- The hub of a rover's right suspension arm: it joins two leg tubes, swings on the body's axle, and is held by a link that levels the body. One a year, indoors.
- Datum: swing axis, at the tubes' middle plane; x forward, y up, z outboard.
- Axle: 9.98 mm journal from z -30 to 5.6; 12.8 mm neck inboard of it. A spacer on the journal, 12.8 mm across and 26 long, parts the bearings' inner rings. An M6 nut on a 12 × 3 washer closes it outboard.
- Body side at z -39 up to y 19; above that it slopes away, which leaves room for the nut of the link's screw. Its dog, 90° round the bottom with its middle 4° behind straight down, radius 10.5 to 16.2, reaches z -31; stop at ±25°.
- Tubes 15 × 15 × 1, starting 27 from the axis: rear falls 20°, 7.5 above the axis; front falls 42°, 6.8 above.
- Link: 6 mm wide ball, M3 bore, 34 from the axis, leaning 4° forward, z -25; pushes 332 N.
- Ground load: 60 N upward at x -220, z 118.
- Leads leave both tube ends upward; plugs 5.9 × 4.8.

The link's 332 N at 34 mm is 11.3 N m, which must pass from lever to tubes. A bolted lever would put that through a joint in plastic, so lever and block are one PETG print.

Two 10 × 19 × 5 bearings sit 31 mm apart, the inner one in the lever's hub, almost under the link. It takes 332 × 28.5 / 31 = 305 N from the link and, at right angles to that, 60 × 114.5 / 31 = 222 N from the ground load, together 377 N; the type bears 840 N at rest. Their seats are reamed 0.03 mm under size and end on ledges, and the nut's recess lies outboard.

The lever ends in a fork with a 10 mm slot. The ball stands between small bosses, its screw held on both sides, and the eye has room to tilt. The hub's inner face has a 140° notch: the dog's 90° plus 25° each way.

Each tube enters a 15.3 mm square socket, 23 deep. Three screws across a 1 mm slit draw it tight. An 11 mm wide window above each tube end lets the plugs out.

CAD program (build123d, mm):

```python
"""Rocker block right."""

import math
from functools import cache
from build123d import *

TYRE_D = 120
SHAFT_OFF = 7
TUBE = 15
BOGIE_TUBE_L, ROCKER_TUBE_L = 108, 180
BLOCK, SOCKET_DEEP, SOCKET_PLAY, END_PLAY, SLIT, LEAD = 21, 23, 0.3, 0.1, 1, 0.5
RIDGE_W, RIDGE_TOP, RIDGE_BACK, RIDGE_SCREW_Y, RIDGE_SCREWS = 17, 18, 3.5, 14, (1, 9.5, 18)
HEAD_JAW = 5  # a slit lies this far under the screw heads, which leaves the threads 11 mm of plastic
PILOT_D, CLEAR_D = 2.4, 3.4  # for 2.9 mm thread-forming screws and for M3
BLOCK_SEAT, END_SEAT = 27, 24  # from a pivot or a motor's middle to the end of its tube
HUB_BOX_W, HUB_BOX_H, WIRE_ROOM, WIRE_WINDOW = 27, 33, 11, (-13, -5)
BOGIE_FALL, REAR_FALL, FRONT_FALL = 31, 20, 42
BOGIE_OFFSET, REAR_OFFSET = 6, 7.5  # the tubes pass above their pivots
ROCKER_Y = 138
LOBE_D = 38
PIVOT_BEARING = (10, 19, 5)
TIGHT = 0.03  # seats are reamed this much under size; nuts, spacers and shoulders shut every bearing in
PIVOT_RECESS = 4.5  # for the nut and its washer
BOGIE_STACK = BLOCK - PIVOT_RECESS  # a stack is the length over both bearings of a pivot
SEAT_LEDGE, SEAT_RELIEF = 1.5, 2  # each outer ring stops on a ledge
SPACER_GUIDE_D = 13.4
ROCKER_SWING = 25
DOG_R, DOG_ARC, DOG_L, DOG_PLAY = (10.5, 16.2), 90, 8, 0.4  # each pivot stops on a dog in a notch, good for 8 N m
BOGIE_ARM = BLOCK_SEAT + BOGIE_TUBE_L + END_SEAT
ROCKER_ARM = BLOCK_SEAT + ROCKER_TUBE_L + END_SEAT


def sin(degrees):
    return math.sin(math.radians(degrees))


def cos(degrees):
    return math.cos(math.radians(degrees))


BOGIE_Z = TYRE_D / 2 + BOGIE_ARM * sin(BOGIE_FALL) + (SHAFT_OFF - BOGIE_OFFSET) * cos(BOGIE_FALL)
ROCKER_Z = BOGIE_Z + ROCKER_ARM * sin(REAR_FALL) - REAR_OFFSET * cos(REAR_FALL)
FRONT_OFFSET = SHAFT_OFF + (TYRE_D / 2 - ROCKER_Z + ROCKER_ARM * sin(FRONT_FALL)) / cos(FRONT_FALL)
ROCKER_ARMS = ((-1, REAR_FALL, REAR_OFFSET), (1, FRONT_FALL, FRONT_OFFSET))
BODY_PITCH = 4  # nose down, set by the links
ROD_LOBE = 14
OUTER_ROD = (92, 13)
SIDE_Y = OUTER_ROD[0] + ROD_LOBE / 2
LEVER_R, LEVER_GAP, LEVER_T, LEVER_HUB_D, LEVER_TIP_D = 34, 2, 7, 36, 14
LEVER_L = ROCKER_Y - BLOCK / 2 - SIDE_Y - LEVER_GAP
LEVER_MOUTH_D, LEVER_MOUTH_L = 22, 7  # the rocker's inner bearing lies this deep in the lever's hub, under the link
ROCKER_STACK = BOGIE_STACK + LEVER_L - LEVER_MOUTH_L
BALL_W = 6
FORK_SLOT, FORK_CHEEK, FORK_BOSS_D, FORK_PLAY, FORK_HOLE_D = 10, 4, (9, 6), 0.3, 3.1  # the ball stands between two cheeks, on a screw in double shear
LOW, HIGH = (Align.CENTER, Align.CENTER, Align.MIN), (Align.CENTER, Align.CENTER, Align.MAX)


def facing(origin, way, x_dir=None):
    """A place whose z axis points that way."""
    return Plane(origin=origin, z_dir=way, x_dir=x_dir).location


def arm(toward, fall, offset, along):
    """A place on a leg tube's middle line, in the frame of its block: x forward, y up, z outboard."""
    return Rot(0, 0, -toward * fall) * Pos(toward * along, offset, 0)


@cache
def bore(d, deep, through=False):
    """A hole from z = 0 downward, with a lead-in at each open end."""
    r = d / 2
    foot = [(r, LEAD - deep), (r + LEAD, -deep)] if through else [(r, -deep)]
    with BuildPart() as hole:
        with BuildSketch(Plane.XZ):
            Polygon((0, 0), (0, -deep), *foot[::-1], (r, -LEAD), (r + LEAD, 0), align=None)
        revolve(axis=Axis.Z)
    return hole.part


def sector(inner, outer, arc, high):
    """A piece of a ring, centred on -y, from z = 0 to z = high."""
    with BuildPart() as part:
        with BuildSketch(Plane.XZ.rotated((0, 0, 270 - arc / 2))):
            with Locations(((inner + outer) / 2, high / 2)):
                Rectangle(outer - inner, abs(high))
        revolve(axis=Axis.Z, revolution_arc=arc)
    return part.part


def stop_notch(swing, gap):
    """The room in which a dog swings, sunk below z = 0."""
    return sector(DOG_R[0] - DOG_PLAY, LOBE_D / 2 + 1, DOG_ARC + 2 * swing, gap - DOG_L - DOG_PLAY)


@cache
def bearing_seats(kind, stack):
    """The two seats of a pivot and the spacer's guide between them. The bearings end at z = 0 and z = -stack; the nut's recess lies above."""
    _, d, wide = kind
    with BuildPart() as room:
        Cylinder(SPACER_GUIDE_D / 2, stack, align=HIGH)
        for mouth, deep in ((Pos(0, 0, PIVOT_RECESS), wide + PIVOT_RECESS), (facing((0, 0, -stack), (0, 0, -1)), wide)):
            with Locations(mouth):
                add(bore(d - TIGHT, deep))
                Cylinder(d / 2 - SEAT_LEDGE, deep + SEAT_RELIEF, align=HIGH)
    return room.part


NUT_SEAT = Pos(0, 0, BLOCK / 2 - PIVOT_RECESS)  # where the outer bearing ends


@cache
def socket_ridge():
    """The ridge over a tube socket. The tube ends at x = 0 and leaves toward +x."""
    with BuildPart() as ridge:
        with BuildSketch():
            Polygon((-RIDGE_BACK, 0), (SOCKET_DEEP, 0), (SOCKET_DEEP, RIDGE_TOP - 1), (SOCKET_DEEP - 1, RIDGE_TOP), (-RIDGE_BACK + 2, RIDGE_TOP), (-RIDGE_BACK, RIDGE_TOP - 2), align=None)
        extrude(amount=RIDGE_W / 2, both=True)
    return ridge.part


@cache
def socket_room(slit_back):
    """What a socket takes out: the tube's room with its lead-in, the slit, and three screw holes across it."""
    size = TUBE + SOCKET_PLAY
    with BuildPart() as room:
        with BuildSketch(Plane.YZ.offset(-END_PLAY)):
            Rectangle(size, size)
        extrude(amount=SOCKET_DEEP + END_PLAY)
        with BuildSketch(Plane.YZ.offset(SOCKET_DEEP - LEAD)):
            Rectangle(size, size)
        extrude(amount=LEAD, taper=-45)
        with Locations((-slit_back, 0, RIDGE_W / 2 - HEAD_JAW)):
            Box(slit_back + SOCKET_DEEP, RIDGE_TOP + 1, SLIT, align=(Align.MIN, Align.MIN, Align.MAX))
        with Locations(*[(x, RIDGE_SCREW_Y, RIDGE_W / 2) for x in RIDGE_SCREWS]):
            Cylinder(CLEAR_D / 2, HEAD_JAW + SLIT / 2, align=HIGH)
            Cylinder(PILOT_D / 2, RIDGE_W, align=HIGH)
    return room.part


@cache
def wire_window():
    """The way from the end of a tube up through the top of its block."""
    back, front = WIRE_WINDOW
    with BuildPart() as way:
        with BuildSketch():
            Polygon((0, -WIRE_ROOM / 2), (0, WIRE_ROOM / 2), (front, WIRE_ROOM / 2), (front, BLOCK), (back, BLOCK), (back, -WIRE_ROOM / 2), align=None)
        extrude(amount=WIRE_ROOM / 2, both=True)
    return way.part


def turned(part, toward):
    return part if toward > 0 else part.mirror(Plane.YZ)


def knee(arms):
    """A block with two tube sockets."""
    mouth, belly = BLOCK_SEAT + SOCKET_DEEP, -HUB_BOX_H / 2
    with BuildPart() as block:
        with BuildSketch() as outline:
            Rectangle(HUB_BOX_W, HUB_BOX_H)
            for toward, fall, offset in arms:
                with Locations(arm(toward, fall, offset, (mouth + 2) / 2)):
                    Rectangle(mouth - 2, BLOCK)
                reach = toward * (offset - BLOCK / 2 - belly * cos(fall)) / sin(fall)
                Polygon(*[(0, belly), (reach, belly), (0, 8)][::toward], align=None)
            fillet(outline.vertices().group_by(Axis.Y)[-1], 2)
            fillet([v for v in outline.vertices() if math.hypot(v.X, v.Y) > mouth - 0.1 and v.Y < belly], 1.5)
        extrude(amount=BLOCK / 2, both=True)
        for toward, fall, offset in arms:
            with Locations(arm(toward, fall, offset, BLOCK_SEAT)):
                add(turned(socket_ridge(), toward))
                add(turned(socket_room(-WIRE_WINDOW[1] + 1), toward), mode=Mode.SUBTRACT)
                add(turned(wire_window(), toward), mode=Mode.SUBTRACT)
    return block.part


def lever():
    """The lever that the link holds: a fork on a hub. Its inner face lies at z = 0 beside the body, and the hub reaches out to the rocker block."""
    boss = (FORK_SLOT - BALL_W - FORK_PLAY) / 2
    with BuildPart() as fork:
        with BuildSketch() as outline:
            Polygon((LEVER_HUB_D / 2 - 1, 4), (LEVER_TIP_D / 2, LEVER_R + 7), (-LEVER_TIP_D / 2, LEVER_R + 7), (1 - LEVER_HUB_D / 2, 4), align=None)
            fillet(outline.vertices().group_by(Axis.Y)[-1], 3)
        extrude(amount=LEVER_T + FORK_SLOT + FORK_CHEEK)
        with Locations((0, LEVER_R, LEVER_T)):
            Box(LEVER_HUB_D, 2 * LEVER_R, FORK_SLOT, align=LOW, mode=Mode.SUBTRACT)
        Cylinder(LEVER_HUB_D / 2, LEVER_L, align=LOW)
        with Locations((0, LEVER_R, LEVER_T), facing((0, LEVER_R, LEVER_T + FORK_SLOT), (0, 0, -1))):
            Cone(FORK_BOSS_D[0] / 2, FORK_BOSS_D[1] / 2, boss, align=LOW)
        with Locations((0, LEVER_R, 0)):
            Cylinder(FORK_HOLE_D / 2, LEVER_L, align=LOW, mode=Mode.SUBTRACT)
        with Locations(facing((0, 0, 0), (0, 0, -1), (-1, 0, 0))):
            add(bore(LEVER_MOUTH_D, LEVER_MOUTH_L), mode=Mode.SUBTRACT)
            add(stop_notch(ROCKER_SWING, LEVER_GAP), mode=Mode.SUBTRACT)
    return fork.part


LEVER = Location((0, 0, -BLOCK / 2 - LEVER_L), (0, 0, -BODY_PITCH))  # on the right rocker block


@cache
def make_rocker_block_right():
    """Printed in one with its lever, so that no joint carries the body's pitch."""
    with BuildPart() as block:
        add(knee(ROCKER_ARMS))
        add(LEVER * lever())
        add(NUT_SEAT * bearing_seats(PIVOT_BEARING, ROCKER_STACK), mode=Mode.SUBTRACT)
    return block.part


result = make_rocker_block_right()
```
